In a piezo stage, the moving platform must be brought to first touch with the end of its actuator, within a few microns, and then pass up to 250 N to it. Design the adjuster that does this: it runs in an M3 x 0.35 thread through a 5 mm platform wall, and its tip stands 0.5 mm out of the far side, against a flat, hardened steel face that may sit 0.2 mm off line and slightly tilted. A washer lies on the near side of the wall, so nothing may stand out there, and the only way in for a key is a 2 mm hole on the same axis. Yearly need: 300, used between -20 and 80 °C.

A flat tip on a tilted face would push on one edge and bend the actuator. The tip is therefore a dome, which doesn't mind tilt or a small offset. Its radius is large, 20 mm, to keep the contact pressure near 1.1 GPa at 250 N; R5 would give about 2.8 GPa. Aged 17-4PH suits that and resists rust.

The screw is 5 mm long. With the tip 0.5 mm out, its tail lies 0.5 mm inside the wall, clear of the washer. One degree of turn moves it about 1 µm, fine enough to find first touch.

The socket is 1.5 mm across flats, because that key measures 1.73 mm over its corners and passes the 2 mm hole. It is 1.8 mm deep, over a pilot drilled to 2.3 mm that gives the broach's chips somewhere to go.

Dome and thread are turned in one chucking so that the dome runs true.

CAD program (build123d, mm):

```python
"""Seating screw."""

from math import sqrt
from build123d import *

SEATER_D = 3
SEATER_LENGTH = 5
SEATER_CHAMFER = 0.3
SEATER_KEY = 1.5
SEATER_SOCKET = 1.8
SEATER_PILOT = 2.3
DOME_R = 20
TIP_R = SEATER_D / 2 - SEATER_CHAMFER
DOME_RIM = (TIP_R, sqrt(DOME_R**2 - TIP_R**2) - DOME_R)
PILOT_OVER = 0.05  # a socket's drill, over its flats

with BuildPart() as screw:
    with BuildSketch(Plane.XZ):
        with BuildLine():
            RadiusArc((0, 0), DOME_RIM, DOME_R)
            Polyline(DOME_RIM, (SEATER_D / 2, DOME_RIM[1] - SEATER_CHAMFER), (SEATER_D / 2, SEATER_CHAMFER - SEATER_LENGTH),
                     (TIP_R, -SEATER_LENGTH), (0, -SEATER_LENGTH), (0, 0))
        make_face()
    revolve(axis=Axis.Z)
    with Locations((0, 0, -SEATER_LENGTH)):
        Hole((SEATER_KEY + PILOT_OVER) / 2, SEATER_PILOT)
    with BuildSketch(Plane.XY.offset(-SEATER_LENGTH)):
        RegularPolygon(SEATER_KEY / 2, 6, major_radius=False)
    extrude(amount=SEATER_SOCKET, mode=Mode.SUBTRACT)

result = screw.part
```
